A culture flask needs a screw cap that seals against liquid yet lets gas through a filter while shut. The filter is a bought polyethylene disc, 23 mm across and 0.2 thick; its edge must be sealed and the neck must not rub it.

Measure from the neck's rim, back along its axis. The polystyrene neck has a right-hand 34 x 3 thread, two starts, from 1 to 9 mm back. Its rim is 32 mm outside and 29.6 inside, with a 0.3 mm rounded inner edge, and the mouth narrows inward at 12.6° a side for 7 mm. The cap may reach 13 mm back before it meets the body. In a stack, the next cap's axis runs parallel, 38.3 mm away.

Gloved users close it with up to 1 N·m, and some will overtighten. Expect 4 to 60 °C, gamma sterilisation and splashes of medium. Quantity: 1,000,000 a year, with no separate seal if you can avoid it.

HDPE suits both seals: it flexes against the hard neck, and it heat seals to a polyethylene disc. The cap is injection moulded on an unscrewing core.

An inner sleeve ends in a lip 1.1 mm thick, which wedges into the conical mouth with 0.12 mm of squeeze a side, about 0.8% strain. The neck's rim then lands on a ring seat beside the lip, so overtightening adds no squeeze. No liner is needed.

The disc lies in a 0.3 mm nest, 8 mm beyond the rim and out of the neck's reach, on a land 2.7 mm wide. Six 4.4 mm holes give 91 mm² of opening, and a 0.3 mm space behind them spreads the gas over the disc.

The neighbouring cap limits the diameter to 38 mm. Sixty ribs give gloves a grip and run along the mould's pull. The end is dished to keep its wall thin, but the sleeve's root is still 4 mm thick and may sink.

The part in CadQuery (millimetres):

```python
"""Cap, measured from its mouth toward its closed end; shut, the neck's rim lies at z = 10.5.

NECK_L, CAP_START and THREAD_START run outward along the neck's axis from the flask's front edge, 17.5 behind the rim.
"""

import cadquery as cq
from math import radians, tan

NOTCH_R = 0.4
DRAFT = 1.5
RIB_DRAFT = 0.6
NECK_TILT = 12
CAP_START = 7  # where the shut cap begins
NECK_L, MOUTH_D = 17.5, 29.6
TAPER_ANGLE = NECK_TILT + RIB_DRAFT
THREAD_D = 34
THREAD_START = 8.5
RUN_OUT = 0.8
CAP_D = 38
CAP_H = 22.5
CAP_R = 1.2
BAND_H, SKIRT_D, SKIRT_H, CROWN_D = 2, 36.8, 20, 35.5
STEP_Z, STEP = 13.5, 0.2  # the grooves between the ribs deepen toward the crown
RIBS, RIB_R, RIB_CIRCLE_D, RIB_TOP = 60, 0.85, 36.2, 19.2
DISH_D, DISH_FLOOR_D, DISH_DEPTH, DISH_R = 26, 21.5, 2.5, 1
VENTS, VENT_D, VENT_CIRCLE_D = 6, 4.4, 12.4
DIMPLE_D, DIMPLE_FLOOR_D, DIMPLE_DEPTH = 3, 2, 0.2  # round the gate
CROWN_T, WEB_T, CAP_MOUTH_D, SLEEVE_D = 2, 0.9, 35, 31.2
LIP_L, LIP_T, LIP_EDGE, LIP_TIP, LIP_SQUEEZE = 3.5, 1.1, 2.5, 0.5, 0.12
PLENUM_D, PLENUM_H = 18, 0.3
MEMBRANE_D = 23
MEMBRANE_PLAY = 0.4
NEST_H = 0.3
SEAT_Z = NECK_L - CAP_START  # shut, the neck's rim lies on the cap's ring seat
CEILING_Z = CAP_H - CROWN_T
DISH_Z = CAP_H - DISH_DEPTH
WEB_Z = DISH_Z - WEB_T
LAND_Z = WEB_Z - PLENUM_H


def slope(angle):
    return tan(radians(angle))


def taper_r(depth):
    """The radius of the neck's conical seat, depth below its rim."""
    return MOUTH_D / 2 - depth * slope(TAPER_ANGLE)


def skirt_r(z):
    return SKIRT_D / 2 - (z - BAND_H) * slope(RIB_DRAFT)


def grip_rib():
    length = RIB_TOP - BAND_H
    tip_r = RIB_R - length * slope(RIB_DRAFT)
    return (
        cq.Workplane("XZ")
        .moveTo(RIB_R, BAND_H)
        .lineTo(tip_r, RIB_TOP)
        .tangentArcPoint((0, RIB_TOP + tip_r), relative=False)
        .lineTo(0, BAND_H)
        .close()
        .revolve(360, (0, 0, 0), (0, 1, 0))
    )


lip_r, land_r = taper_r(LIP_EDGE) + LIP_SQUEEZE, (MEMBRANE_D + MEMBRANE_PLAY) / 2
thread_from, lean = THREAD_START - CAP_START, (CEILING_Z - SEAT_Z) * slope(RIB_DRAFT)

# Band, skirt, crown, dish and the gate's dimple
outside = [
    (CAP_D / 2, 0), (CAP_D / 2 - BAND_H * slope(RIB_DRAFT), BAND_H), (SKIRT_D / 2, BAND_H),
    (skirt_r(STEP_Z), STEP_Z), (skirt_r(STEP_Z) - STEP, STEP_Z + STEP), (skirt_r(SKIRT_H) - STEP, SKIRT_H),
    (CROWN_D / 2, CAP_H), (DISH_D / 2, CAP_H), (DISH_FLOOR_D / 2, DISH_Z), (DIMPLE_D / 2, DISH_Z),
    (DIMPLE_FLOOR_D / 2, DISH_Z - DIMPLE_DEPTH), (0, DISH_Z - DIMPLE_DEPTH),
]
# Inside, from the mouth: guide, thread, a sleeve with the ring seat and the bevelled sealing lip,
# membrane land, plenum, a low boss behind the gate's dimple
inside = [
    (CAP_MOUTH_D / 2, 0), (CAP_MOUTH_D / 2 - thread_from * slope(DRAFT), thread_from - RUN_OUT),
    (THREAD_D / 2, thread_from), (THREAD_D / 2, SEAT_Z), (THREAD_D / 2 - lean, CEILING_Z),
    (SLEEVE_D / 2 + lean, CEILING_Z), (SLEEVE_D / 2, SEAT_Z),
    (lip_r + LIP_EDGE * slope(DRAFT), SEAT_Z), (lip_r, SEAT_Z - LIP_EDGE),
    (lip_r - LIP_T + LIP_TIP, SEAT_Z - LIP_L), (lip_r - LIP_T, SEAT_Z - LIP_L),
    (lip_r - LIP_T - lean, LAND_Z - NEST_H), (land_r, LAND_Z - NEST_H), (land_r, LAND_Z),
    (PLENUM_D / 2, LAND_Z), (PLENUM_D / 2, WEB_Z), (DIMPLE_D / 2, WEB_Z),
    (DIMPLE_FLOOR_D / 2, WEB_Z - DIMPLE_DEPTH), (0, WEB_Z - DIMPLE_DEPTH),
]
profile = (
    cq.Sketch()
    .polygon([*outside, *reversed(inside), outside[0]])
    .vertices(">Y")
    .fillet(CAP_R)
    .reset()
    .vertices()
    .filter(lambda v: abs(v.X - DISH_FLOOR_D / 2) < 1e-6)
    .fillet(DISH_R)
    .reset()
    .vertices()
    .filter(lambda v: abs(v.Y - CEILING_Z) < 1e-6)
    .fillet(NOTCH_R)
    .reset()
)
cap = cq.Workplane("XZ").placeSketch(profile).revolve(360, (0, 0, 0), (0, 1, 0))

rib = grip_rib().val()
ribs = (
    cq.Workplane("XY")
    .polarArray(RIB_CIRCLE_D / 2, 0, 360, RIBS)
    .eachpoint(lambda loc: rib.moved(loc))
)
vents = (
    cq.Workplane("XY", origin=(0, 0, WEB_Z))
    .polarArray(VENT_CIRCLE_D / 2, 0, 360, VENTS)
    .circle(VENT_D / 2)
    .extrude(WEB_T)
)

result = cap.union(ribs).cut(vents)
```
